Between the shoulder and elbow brackets of a small robot arm, a light member joins two round hubs whose facing flanges, 22 mm across, are 52 mm apart. Each flange carries a spigot 9.75 mm in diameter and 14 mm long, with a 3.2 mm cross hole 7 mm from the flange; both holes lie in the same plane. The shoulder can put up to 4 N m of bending into it at stall. Servo leads are tied along the outside, so it should stay well inside the flanges. Sixty a year, for indoor use.

A stock aluminium tube of 12 by 1 mm has a 10 mm bore, which slips over the 9.75 mm spigots without any machining inside. So the piece is only sawn to 52 mm and cross-drilled. Its ends butt on both flanges, which sets the arm's length by the saw cut and not by the bolts.

The 3.2 mm holes lie 7 mm from each end, through both walls, in line with the spigots'. They are the weak place. If they lie where bending is greatest, the section modulus drops from 88 to about 55 mm³, and 4 N m gives 72 MPa, about a quarter of what 6061-T6 yields at. The 1 mm wall is therefore enough.

At 12 mm outside, it leaves 5 mm all round below the flanges' rims for the leads.

The model, in OpenSCAD:

```openscad
// Upper arm tube.

$fn = 96;

TUBE_D = 12;
TUBE_WALL = 1;
UPPER_TUBE_L = 52;
CROSS_Z = 7;
CROSS_D = 3.2;
eps = 0.01;

module arm_tube(length) {
    difference() {
        linear_extrude(length)
            difference() {
                circle(d = TUBE_D);
                circle(d = TUBE_D - 2 * TUBE_WALL);
            }
        for (z = [CROSS_Z, length - CROSS_Z])
            translate([0, 0, z])
                rotate([0, 90, 0])
                    cylinder(d = CROSS_D, h = TUBE_D + 2 * eps, center = true);
    }
}

arm_tube(UPPER_TUBE_L);
```
